The bell is the turning outer shell of a direct-drive rotor motor. It carries the magnets and passes their torque to the rotor mast on top.

All depths count down from its top face, on the shaft's axis.

- Magnet ring, with its own steel back: Ø110.94, from 9 to 44 mm deep, glued in. Its gap to the fixed stator is only 0.5 mm.
- Shaft: Ø14.99, pressed in, with a Ø17 head above the top face. The bearing's inner ring is 13 mm down.
- Windings reach up to 6 mm deep. The fixed post, Ø40, reaches up to 9 mm.
- Mast: four M5 screws at ±13.5 mm. Rain cover: three M3 screws on a 50 mm radius.
- Two Ø13 rubber buffers are glued on top, at ±33 mm.

It sees 20 N m, 264 N of upward pull and 2,820 rpm, and must let cooling air through. Quantity: 80,000 a year.

A gap of 0.5 mm decides how this is made. The magnet seat and the shaft's bore must share one axis, so both are turned in a single clamping. The hub's end is faced in it too, as it must sit square on the bearing's inner ring. Apart from the threads, the rest can stay as cast. A380 suits die casting at this volume, and it needn't be magnetic because the ring brings its own steel.

The wall is 3 mm at the open rim and about 2.4 mm at the top of the magnets; the taper is the casting's draft. The top is a 3 mm plate, which stays clear of the windings by 3 mm. Six windows between radii of 30 and 44 mm let air out. The spokes between them leave room for the two buffers.

The hub is bored 14.95 mm for the press fit and ends on the bearing's inner ring. Upward pull goes into the shaft's head, so it doesn't rely on the press fit.

The four M5 bosses reach 8.5 mm down, which leaves 0.5 mm over the fixed post.

The model, in CadQuery:

```python
"""Motor bell. z points up the shaft's axis; the top face is at z = 57 and the open rim at z = 13."""

import math
import cadquery as cq

PRESS = 0.04
SHAFT_D = 15
CLIP_Z = 44
BELL_D, BELL_BORE, BELL_RIM, BELL_TOP, MAGNET_H, COVER_SCREW_R = 117, 111, 13, 57, 35, 50
JOURNAL_D = SHAFT_D - 0.01
BELL_HUB_BORE = JOURNAL_D - PRESS
HUB_BOLTS = [(x, y) for x in (-13.5, 13.5) for y in (-13.5, 13.5)]


def polar(r, angle):
    return r * math.cos(math.radians(angle)), r * math.sin(math.radians(angle))


def sector(plane, r0, r1, arc):
    return (
        plane.moveTo(*polar(r0, -arc / 2))
        .lineTo(*polar(r1, -arc / 2))
        .threePointArc((r1, 0), polar(r1, arc / 2))
        .lineTo(*polar(r0, arc / 2))
        .threePointArc((r0, 0), polar(r0, -arc / 2))
        .close()
    )


def window(r0, r1, middle, arc, z0, z1, ease=0.15):
    """A sector that is narrower by ease all round at z1."""
    wide = sector(cq.Workplane("XY", origin=(0, 0, z0)), r0, r1, arc)
    narrow = sector(wide.workplane(offset=z1 - z0, origin=(0, 0, z0)), r0 + ease, r1 - ease, arc - math.degrees(2 * ease / r0))
    return narrow.loft(combine=False).rotate((0, 0, 0), (0, 0, 1), middle)


bore, hub, under = BELL_BORE / 2, BELL_HUB_BORE / 2, BELL_TOP - 3
inside = [(hub, BELL_TOP), (hub, CLIP_Z), (10, CLIP_Z)]
seat = [(bore - 1.8, BELL_RIM + MAGNET_H), (bore, BELL_RIM + MAGNET_H), (bore, BELL_RIM + 0.5), (bore + 0.5, BELL_RIM)]

bell = (
    cq.Workplane("XZ")
    .polyline([(BELL_D / 2, BELL_RIM), (BELL_D / 2 - 0.8, BELL_TOP), *inside, (10.6, under), (bore - 2, under), *seat])
    .close()
    .revolve(360, (0, 0, 0), (0, 1, 0))
)
bell = bell.faces(">Z").edges(cq.selectors.RadiusNthSelector(-1)).fillet(3)
bell = bell.edges("%CIRCLE").filter(lambda e: abs(e.Center().z - under) < 0.01).fillet(1)

for k in range(6):
    bell = bell.cut(window(30, 44, 60 * k + 30, 36, BELL_TOP, under))

bosses = (
    cq.Workplane(cq.Plane(origin=(0, 0, under + 1), xDir=(1, 0, 0), normal=(0, 0, -1)))
    .pushPoints(HUB_BOLTS)
    .circle(11 / 2)
    .extrude(under + 1 - (BELL_TOP - 8.5), taper=3)
)
bell = bell.union(bosses)

bell = bell.copyWorkplane(cq.Workplane("XY", origin=(0, 0, BELL_TOP))).pushPoints(HUB_BOLTS).hole(5)
bell = bell.copyWorkplane(cq.Workplane("XY", origin=(0, 0, BELL_TOP))).polarArray(COVER_SCREW_R, 30, 360, 3).hole(3)

result = bell
```
